Two upright aluminium plates, each 20 mm thick, meet at a corner and need a post inside it to join them. One plate is the rear wall of a winch pack. The other is a beam that carries a long robot arm.

Use the line where their inner faces meet as datum, at mid height. The faces stand at 120 degrees to each other. Both plates are 188 mm high there, and their outer sides are free for tools.

The laden arm hangs 50 kg from the beam, far out. At the corner that makes 1.1 kN m, which bends the beam downward in its own plane. The joint must not creep, because play here is multiplied at the arm's tip. It must come apart for transport. The work is outdoors.

Five a year.

The moment acts in the beam's plane, so at the beam's face it tries to slide the joint round. Screws alone would hold that only by friction, and any slip would show at the arm's tip. So each face gets two 10 mm pins for the shear, and M8 screws to hold it shut.

On the beam's face the pins stand 150 mm apart and carry 1,100 / 0.15 = 7.3 kN each. That is 93 MPa in the pin, and 37 MPa in the post, where 20 mm of each pin sits. Three screws go in between them. The rear wall gets four screws, with its pins 100 mm apart. Holes from the two sides stop short of each other inside.

The section is a trapezium, 40 mm deep, whose slanted side lies flat on the beam. It is 32 mm wide at the rear wall and 55 mm wide on the opposite side, and the side away from the beam is square. It is 180 mm high. Flat 6061-T6 bar, mitred at 30 degrees at one end and sawn square at the other, gives that at once. Threads are cut in a jig. A fitter reams the pin holes through both pieces together once they are screwed up.

The part in OpenSCAD (millimetres):

```openscad
// Corner post.

$fn = 96;

PITCH = 1.25;
CORE = 6.8;
DRILL_POINT = 140;
SHEAR_PIN_D = 10;
SHEAR_PIN_L = 40;
BEAM_T = 20;
BEAM_SKEW = 30;  // between the arm's root and the pack
POST_W = 55;
POST_T = 40;
POST_H = 180;
PIN_SEAT = SHEAR_PIN_L - BEAM_T + 1;
eps = 0.01;

// The room of a tapped or reamed hole, with the drilled end under it.
module blind_hole(d, depth, core, core_depth) {
    tip = core_depth + core / 2 / tan(DRILL_POINT / 2);
    rotate_extrude()
        polygon([
            [0, eps], [d / 2, eps], [d / 2, -depth],
            [core / 2, -depth], [core / 2, -core_depth], [0, -tip]
        ]);
}

module tapped(d, depth) {
    blind_hole(d, depth, CORE, depth + 2 * PITCH);
}

module pin_hole() {
    translate([0, 0, -PIN_SEAT])
        cylinder(d = SHEAR_PIN_D, h = PIN_SEAT + eps);
}

module on_wing_face(z) {
    translate([16, 0, z])
        rotate([-90, 0, 0])
            children();
}

module on_beam_face(z) {
    rotate([0, 0, -BEAM_SKEW])
        translate([0, -22, z])
            rotate([0, -90, 0])
                children();
}

toe = -POST_T * tan(BEAM_SKEW);

module post() {
    difference() {
        linear_extrude(height = POST_H, center = true)
            polygon([[0, 0], [toe, -POST_T], [toe + POST_W, -POST_T], [toe + POST_W, 0]]);

        for (z = [-75, -25, 25, 75]) on_wing_face(z) tapped(8, 17);
        for (z = [-50, 0, 50]) on_beam_face(z) tapped(8, 17);

        for (z = [-50, 50]) on_wing_face(z) pin_hole();
        for (z = [-75, 75]) on_beam_face(z) pin_hole();
    }
}

post();
```
